Design the forearm of a palletizing robot. Datums are the elbow axis and the arm's middle plane.

At the elbow a reducer seats 47.5 mm to one side: pilot 151 mm, sixteen M6 screws on 168 mm. Its motor seats 48 mm to the other: pilot 110 mm, four M8 on 145 mm. Grease fills the space between. At 790 mm, within 0.11 mm, is the wrist pivot: two taper roller bearings, 47 mm outside and 15 mm wide, backs 23 mm either side of the plane, then 7 mm seals. The wrist's cheeks stand 49.5 mm either side.

Two 24 mm stop pins enter 60 mm deep from the reducer's side, 125 mm from the elbow axis, at 169° and 8° to the arm's line; each brings 0.8 kN m. To zero the elbow, a gauge pin comes through the lower arm into an 8 mm hole, 12 mm deep, on the same side: 105 mm from the elbow axis, 42° below the arm's line. Four leads enter 220 mm out and leave 530 mm out, on that side.

The wrist brings up to 1.9 kN up or down. Every kilogram loads the shoulder motor. 300 a year.

Weight counts, and the shape is a closed box with a grease room at one end, so I cast it hollow in A356, in sand over cores, with a T6 temper.

The arm is 92 mm wide with 7 mm walls. It tapers from 188 mm high at the elbow to 80 mm at the wrist, roughly as the bending falls. With 1.9 kN at the wrist the stress stays near 10 MPa from 220 to 530 mm out, so the thin walls are ample.

Two 96 × 36 mm windows, at 220 and 530 mm, let the leads in and out and also support the core. The stop pins would crush a thin wall, so each sits in a solid boss 56 mm across.

The tip is 95 mm wide, which leaves 2 mm to each cheek. Its bore runs straight through, and a circlip behind each bearing forms the shoulder. Reducer seat and wrist bore are cut in one set-up, to hold the 0.11 mm.

The part in FreeCAD (millimetres):

```python
"""Forearm."""

import math

import FreeCAD as App
import Part
from FreeCAD import Vector

LINK = 790  # both arms and both rods, from pivot to pivot
DRAFT = 1.5  # on cast walls, unless another is given
STOCK = 2.5  # machining allowance
LEAD = 0.5  # lead-in of bores and shaft ends
TIGHT = 0.03  # off an N7 seat for a bearing's outer ring

# threads: diameter and pitch
M4, M5, M6, M8, M10, M10_FINE = (4, 0.7), (5, 0.8), (6, 1), (8, 1.25), (10, 1.5), (10, 1)

# RV-60N class; back and spigot are depths behind the output face
RV3_PILOT_D, RV3_BACK, RV3_SPIGOT = 151, 30.5, 55
RV3_BOLTS = (M6, 16, 168, 16, 0)  # thread, count, pcd, tapped depth, start
DOWEL, DOWEL_DEEP = (6, 16), 10  # one clocks each reducer's case, and one its carrier
BOLTS_130 = (M8, 4, 145, 16, 45)
MOTOR3_PILOT_D, MOTOR3_PILOT = 110, 5
HUB_D = 35  # input gears, under their lip seals
INPUT_SEAL_OD, INPUT_SEAL_WIDTH = 52, 7
PLUG_DEEP = 11  # thread of grease nipples and drain plugs
TIP_BEARING_OD = 47
TIP_CLIP_GROOVE, TIP_CLIP_SLOT = 49.5, 1.85  # DIN 472
STOP_D, STOP_SEAT, STOP_TIP = 24, 60, 18  # a steel pin that bends before its seat or a casting gives: shank, depth in its seat, M10 end
GAUGE_D, GAUGE_DEEP = 8, 12  # an axis is zeroed with a pin through two reamed holes, one in each link
CLIP_BOSS_R = 8
CLIP_DEEP = 10
J3_MOTOR_Z = -48
OUTPUT_Z = 78
GAUGE_POST_R = 10
J3_GAUGE, J3_GAUGE_OPEN = (105, 208), 70  # the lower arm's gauge hole, about the elbow and from that arm's line; it meets the forearm's hole with that angle between the arms
WINDOW_CLIP, WINDOW_CLIP_Z = (30, 10), (92, -27)  # a clip under each cable window, from its middle; top of its boss in lower arm and forearm
WINDOW = (96, 36)
COVER_SCREWS = (118, 28)
FOREARM_WINDOWS = (220, 530)
FOREARM_HALF, FOREARM_WALL, ROOT_R, TIP_R, FOREARM_SWEEP = 46, 7, 94, 40, 4200
ROOT_FLOOR, TIP_HALF, TIP_CUP = -24, 47.5, 23  # grease room's floor, the tip's faces and its bearings' backs
J3_SEAT, J3_NIPPLE = OUTPUT_Z - RV3_BACK, (-74, 0)
J3_STOP_R, J3_STOPS, J3_BOSS_R = 125, (169, 8), 28  # the tail's pin and the long one; their bosses are solid
J3_TAIL = ((J3_BOSS_R, -18), (13, -44))  # radius and near face of the tail, round the seat and round the thread behind it
ELBOW_CLIP = (-110, -35)  # under the root, for the J3 cables: direction and z


def polar(r, degrees):
    return Vector(r * math.cos(math.radians(degrees)), r * math.sin(math.radians(degrees)), 0)


def facing(z, x=0.0, y=0.0, up=1):
    """A face at height z that looks along +Z (up=1) or -Z (up=-1)."""
    return App.Placement(Vector(x, y, z), App.Rotation(Vector(1, 0, 0), 0 if up > 0 else 180))


def bolt_circle(bolts):
    thread, count, pcd, deep, start = bolts
    return [polar(pcd / 2, start + 360 * i / count) for i in range(count)]


def standing(z, at, up=1):
    """A face at height z over a point of the plane."""
    return facing(z, at.x, at.y, up)


def dowel_at(bolts):
    """The dowel of a bolt circle stands between its first two screws."""
    thread, count, pcd, deep, start = bolts
    return polar(pcd / 2, start + 180 / count)


def cast_wall(at, degrees, z, parting=0.0):
    """A place on a drafted wall: at lies on the wall's outline, which looks that way."""
    out, lean = polar(1, degrees), math.tan(math.radians(DRAFT))
    normal = out + Vector(0, 0, math.copysign(lean, z - parting))
    return App.Placement(at - out * (lean * abs(z - parting)) + Vector(0, 0, z), App.Rotation(Vector(0, 0, 1), normal))


def contour(points):
    """A closed outline through (x, z); a third number rounds that corner."""
    places = [Vector(p[0], 0, p[1]) for p in points]
    count = len(points)
    corners = []
    for i, at in enumerate(places):
        if len(points[i]) == 2:
            corners.append((at,))
            continue
        radius = points[i][2]
        u = (places[i - 1] - at).normalize()
        v = (places[(i + 1) % count] - at).normalize()
        half = u.getAngle(v) / 2
        back = radius / math.tan(half)
        middle = at + (u + v).normalize() * (radius / math.sin(half) - radius)
        corners.append((at + u * back, middle, at + v * back))
    edges = []
    for i, corner in enumerate(corners):
        if len(corner) == 3:
            edges.append(Part.Arc(*corner).toShape())
        edges.append(Part.LineSegment(corner[-1], corners[(i + 1) % count][0]).toShape())
    return Part.Face(Part.Wire(edges))


def turned(points):
    """A body of revolution about Z."""
    return contour(points).revolve(Vector(0, 0, 0), Vector(0, 0, 1), 360)


def drawn(outline, near, far, parting, edge=0.0):
    """A cast block: its outline lies on the parting, its walls lean in toward near and far.

    outline gives the wire for an inset.
    """
    block = None
    for end in (z for z in (near, far) if z != parting):
        inset = abs(end - parting) * math.tan(math.radians(DRAFT))
        half = Part.makeLoft([outline(0).translated(Vector(0, 0, parting)), outline(inset).translated(Vector(0, 0, end))], True, True)
        if edge:
            half = half.makeFillet(edge, [e for e in half.Edges if all(abs(v.Z - end) < 1e-3 for v in e.Vertexes)])
        block = block.fuse(half) if block else half
    return block


def raised(r, x, start, end):
    """A round pad with 20 degrees of draft."""
    height = abs(end - start)
    return Part.makeCone(r, r - height * math.tan(math.radians(20)), height, Vector(x, 0, start), Vector(0, 0, math.copysign(1, end - start)))


def bored(d, deep, lead=LEAD):
    """A seat with its lead-in."""
    return turned(((0, 0), (d / 2 + lead, 0), (d / 2, -lead), (d / 2, -deep), (0, -deep)))


def drilled(d, deep):
    """A blind hole that ends in the drill's point."""
    return turned(((0, 0), (d / 2, 0), (d / 2, -deep), (0, -deep - 0.3 * d)))


def core(thread):
    return round(thread[0] - thread[1] + 0.01, 1)


def drill_depth(thread, deep):
    return deep + 3 * thread[1]


def tapped(thread, deep, proud=0):
    """A tapped hole; proud lengthens the tool above a curved wall."""
    r, small, bottom = thread[0] / 2, core(thread) / 2, -drill_depth(thread, deep)
    return turned(((0, proud), (r, proud), (r, -deep), (small, -deep), (small, bottom), (0, bottom - 0.6 * small)))


def sunk(d, deep):
    """A plain hole or counterbore with a flat floor."""
    return Part.makeCylinder(d / 2, deep, Vector(0, 0, -deep))


def motor_seat():
    """Pilot bore and tapped holes for a servo motor's flange."""
    hole = tapped(BOLTS_130[0], BOLTS_130[3])
    return [bored(MOTOR3_PILOT_D, MOTOR3_PILOT + 1)] + [hole.translated(p) for p in bolt_circle(BOLTS_130)]


def reducer_seat():
    """Spigot bore, tapped holes and dowel hole for a reducer's case."""
    hole = tapped(RV3_BOLTS[0], RV3_BOLTS[3])
    tools = [bored(RV3_PILOT_D, RV3_SPIGOT - RV3_BACK + 2, 1)]
    tools += [hole.translated(p) for p in bolt_circle(RV3_BOLTS)]
    tools.append(drilled(DOWEL[0], DOWEL_DEEP).translated(dowel_at(RV3_BOLTS)))
    return tools


def stop_seat():
    return [bored(STOP_D, STOP_SEAT), tapped(M10, STOP_TIP + 3).translated(Vector(0, 0, -STOP_SEAT))]


def clip_boss(face):
    boss = turned(((0, 0), (CLIP_BOSS_R - 1, 0), (CLIP_BOSS_R, -14), (0, -14)))
    return boss.transformed(face.toMatrix())


def cover_screws():
    return [Vector(i * COVER_SCREWS[0] / 2, j * COVER_SCREWS[1] / 2, 0) for i in (-1, 1) for j in (-1, 1)]


def grease_room(floor, outer):
    """The cored room behind a reducer whose output face lies at OUTPUT_Z."""
    seat, spigot = J3_SEAT + STOCK, RV3_PILOT_D / 2 - STOCK
    under = J3_SEAT - drill_depth(RV3_BOLTS[0], RV3_BOLTS[3]) - 6
    return turned(((0, seat), (spigot, seat), (spigot, under, 3), (outer, under, 6), (outer, floor, 6), (38, floor, 3), (35, floor + STOCK), (0, floor + STOCK)))


def drive_seats(motor_z, floor, nipple):
    """Reducer seat, seal seat and motor seat on one axis, with the grease inlet."""
    return [
        (facing(J3_SEAT), reducer_seat()),
        (facing(floor + STOCK), [bored(INPUT_SEAL_OD, INPUT_SEAL_WIDTH + STOCK, 1), sunk(HUB_D + 7, floor + STOCK - motor_z)]),
        (facing(motor_z, up=-1), motor_seat()),
        (facing(motor_z, *nipple, -1), [sunk(core(M10_FINE), floor - motor_z + 4), sunk(M10_FINE[0], PLUG_DEEP)]),
    ]


J3_STOP_FACES = [standing(J3_SEAT, polar(J3_STOP_R, degrees)) for degrees in J3_STOPS]
J3_GAUGE_FACE = standing(FOREARM_HALF, polar(J3_GAUGE[0], J3_GAUGE[1] - 180 - J3_GAUGE_OPEN))
FOREARM_CLIP_FACES = [facing(WINDOW_CLIP_Z[1], x + side * WINDOW_CLIP[0], WINDOW_CLIP[1]) for x, side in zip(FOREARM_WINDOWS, (1, -1))]
ELBOW_CLIP_FACE = cast_wall(polar(ROOT_R, ELBOW_CLIP[0]), *ELBOW_CLIP)


def sweep_centre():
    """Centre of the hollow arc on the +Y side."""
    to_root, to_tip = FOREARM_SWEEP + ROOT_R, FOREARM_SWEEP + TIP_R
    x = (to_root ** 2 - to_tip ** 2 + LINK ** 2) / (2 * LINK)
    return Vector(x, math.sqrt(to_root ** 2 - x * x), 0)


def across(p):
    """The same point on the other side of the forearm's axis."""
    return Vector(p.x, -p.y, 0)


def arc_wire(*arcs):
    return Part.Wire([Part.Arc(*points).toShape() for points in arcs])


def forearm_outline(inset=0.0):
    """Two hollow arcs, tangent to the root's circle and to the tip's."""
    centre, tip = sweep_centre(), Vector(LINK, 0, 0)
    a = centre * ((ROOT_R - inset) / (FOREARM_SWEEP + ROOT_R))
    b = tip + (centre - tip) * ((TIP_R - inset) / (FOREARM_SWEEP + TIP_R))
    waist = centre - Vector(0, FOREARM_SWEEP + inset, 0)
    return arc_wire(
        (a, Vector(inset - ROOT_R, 0, 0), across(a)),
        (across(a), across(waist), across(b)),
        (across(b), Vector(LINK + TIP_R - inset, 0, 0), b),
        (b, waist, a),
    )


def room_outline(inset=0.0):
    """The hollow between root and tip, with its corners rounded."""
    corner_r = 10
    centre = sweep_centre()
    sweep = FOREARM_SWEEP + FOREARM_WALL
    waist = centre - Vector(0, sweep + inset, 0)

    def corner(hub, hub_r, side):
        """Ends and middle of a corner's arc, from the hub's circle to the sweep."""
        line = centre - hub
        length = line.Length
        reach = hub_r + corner_r
        along = (reach ** 2 - (sweep + corner_r) ** 2 + length ** 2) / (2 * length)
        off = side * math.sqrt(reach ** 2 - along ** 2)
        k = hub + line * (along / length) + Vector(-line.y, line.x, 0) * (off / length)
        p = hub + (k - hub) * ((hub_r + inset) / reach)
        q = centre + (k - centre) * ((sweep + inset) / (sweep + corner_r))
        outward = ((p + q) * 0.5 - k).normalize()
        return p, k + outward * (corner_r - inset), q

    root_r, tip_r = ROOT_R - 1, TIP_R - 3
    a, a_mid, b = corner(Vector(0, 0, 0), root_r, -1)
    d, d_mid, c = corner(Vector(LINK, 0, 0), tip_r, 1)
    return arc_wire(
        (a, a_mid, b),
        (b, waist, c),
        (c, d_mid, d),
        (d, Vector(LINK - tip_r - inset, 0, 0), across(d)),
        (across(d), across(d_mid), across(c)),
        (across(c), across(waist), across(b)),
        (across(b), across(a_mid), across(a)),
        (across(a), Vector(root_r + inset, 0, 0), a),
    )


def slot(p, q, r):
    """A slot's outline round the centres p and q."""
    u = (q - p).normalize()
    n = Vector(-u.y, u.x, 0) * r
    return Part.Wire([
        Part.LineSegment(p - n, q - n).toShape(),
        Part.Arc(q - n, q + u * r, q + n).toShape(),
        Part.LineSegment(q + n, p + n).toShape(),
        Part.Arc(p + n, p - u * r, p - n).toShape(),
    ])


def stop_boss(degrees, r=J3_BOSS_R):
    middle = (ROOT_R + J3_STOP_R) / 2 - 8
    return slot(polar(2 * middle - J3_STOP_R, degrees), polar(J3_STOP_R, degrees), r)


def forearm_body():
    body = drawn(forearm_outline, -FOREARM_HALF, FOREARM_HALF, 0, edge=2.5)
    parts = [turned(((0, FOREARM_HALF - 6), (ROOT_R - 1.5, FOREARM_HALF - 6), (ROOT_R - 2.5, J3_SEAT), (0, J3_SEAT)))]
    for r, near in J3_TAIL:
        parts.append(drawn(lambda inset: stop_boss(J3_STOPS[0], r - inset), near, J3_SEAT, 0))
    parts.append(drawn(lambda inset: stop_boss(J3_STOPS[1], J3_BOSS_R - inset), FOREARM_HALF - 1, J3_SEAT, FOREARM_HALF - 1))
    parts.append(raised(ROOT_R - 5, 0, -FOREARM_HALF, J3_MOTOR_Z))
    for side in (-1, 1):
        parts.append(raised(TIP_R - 6, LINK, side * FOREARM_HALF, side * TIP_HALF))
    for part in parts:
        body = body.fuse(part)
    return body.removeSplitter()


def forearm_room():
    room = drawn(room_outline, FOREARM_WALL - FOREARM_HALF, FOREARM_HALF - FOREARM_WALL, 0, edge=6)
    boss = Part.Face(stop_boss(J3_STOPS[1])).extrude(Vector(0, 0, 2 * FOREARM_HALF))
    room = room.cut(boss.translated(Vector(0, 0, -FOREARM_HALF)))
    post = sunk(2 * GAUGE_POST_R + 8, GAUGE_DEEP + FOREARM_WALL + 1)
    room = room.cut(post.transformed(J3_GAUGE_FACE.toMatrix()))
    for face in FOREARM_CLIP_FACES:
        room = room.cut(clip_boss(face))
    reach = (WINDOW[0] - WINDOW[1]) / 2
    for x in FOREARM_WINDOWS:
        outline = slot(Vector(x - reach, 0, 0), Vector(x + reach, 0, 0), WINDOW[1] / 2)
        window = Part.Face(outline).extrude(Vector(0, 0, 2 * (FOREARM_WALL + 1)))
        room = room.fuse(window.translated(Vector(0, 0, FOREARM_HALF - FOREARM_WALL - 1)))
    return room


forearm = forearm_body()
forearm = forearm.cut(forearm_room())
forearm = forearm.cut(grease_room(ROOT_FLOOR, ROOT_R - 9))

# machined features: each face with the tools that enter it
features = drive_seats(J3_MOTOR_Z, ROOT_FLOOR, J3_NIPPLE)
for face in J3_STOP_FACES:
    features.append((face, stop_seat()))
features.append((J3_GAUGE_FACE, [drilled(GAUGE_D, GAUGE_DEEP)]))
for face in FOREARM_CLIP_FACES:
    features.append((face, [tapped(M5, CLIP_DEEP)]))
features.append((ELBOW_CLIP_FACE, [tapped(M5, CLIP_DEEP, proud=1)]))

# the tip's bore runs through, with a lead-in at both ends
tip_r = (TIP_BEARING_OD - TIGHT) / 2
tip_bore = turned((
    (0, -TIP_HALF), (tip_r + LEAD, -TIP_HALF), (tip_r, LEAD - TIP_HALF),
    (tip_r, TIP_HALF - LEAD), (tip_r + LEAD, TIP_HALF), (0, TIP_HALF),
))
features.append((facing(0, LINK), [tip_bore]))
for side in (-1, 1):
    features.append((facing(side * TIP_CUP, LINK, up=side), [sunk(TIP_CLIP_GROOVE, TIP_CLIP_SLOT)]))

for x in FOREARM_WINDOWS:
    features.append((facing(FOREARM_HALF, x), [sunk(M4[0], FOREARM_WALL).translated(p) for p in cover_screws()]))

for face, tools in features:
    for tool in tools:
        forearm = forearm.cut(tool.transformed(face.toMatrix()))

result = forearm.removeSplitter()
Part.show(result)
```
